Below the operator's console, the skirt of a grinding machine stands forward of the main frame and is screwed to a rail of its own. Two of these parts carry that rail from the frame's front rail: the facing sides of the rails are 100 mm apart, both rails are 80 × 40 mm hollow steel section with a 3 mm wall, set on edge at the same height, and the front one is 706 mm long. Rail and skirt weigh 18 kg at most, the skirt's face lies 142 mm in front of the frame's rail, the place is dry and hidden, and 80 parts are needed a year.

This is a spacer that also works as a short cantilever. I saw it from the same 80 × 40 × 3 mm tube as the rails, so the frame needs no further section.

It is 100 mm long with square ends. Each end is welded to the flat side of a rail, which also closes the tube.

The 80 mm side stands upright, level with both rails, and so the tube bends about its stiffer axis. Strength doesn't decide the size: if one stub carried all 180 N at the skirt's face, the stress would be 180 × 142 / 13,470 = 1.9 N/mm².

There are no holes, because the skirt's screws go into the rail. One stub sits flush with each end of the rail, which puts their middles 666 mm apart.

The model, in OpenSCAD:

```openscad
// Console stub.

$fn = 96;

SHEET = 2;
BAY_SKIRT_Y = -140;
TUBE = 40;
TUBE_WALL = 3;
Y_FRONT = [2, 42];
Z_WAIST = [555, 635];
eps = 0.01;

function about(middle, size) = [middle - size / 2, middle + size / 2];
function mid(span) = (span[0] + span[1]) / 2;
function inset(span, by) = [span[0] + by, span[1] - by];

// A rectangle with round corners, extruded along y.
module pad(x, y, z, radius) {
    translate([mid(x), y[1], mid(z)])
        rotate([90, 0, 0])
            linear_extrude(y[1] - y[0])
                offset(r = radius)
                    square([x[1] - x[0] - 2 * radius, z[1] - z[0] - 2 * radius], center = true);
}

// Hollow section along y.
module tube(x, y, z) {
    difference() {
        pad(x, y, z, TUBE_WALL + 1);
        pad(inset(x, TUBE_WALL), inset(y, -eps), inset(z, TUBE_WALL), 1);
    }
}

tube(about(0, TUBE), [BAY_SKIRT_Y + SHEET + TUBE, Y_FRONT[0]], Z_WAIST);
```
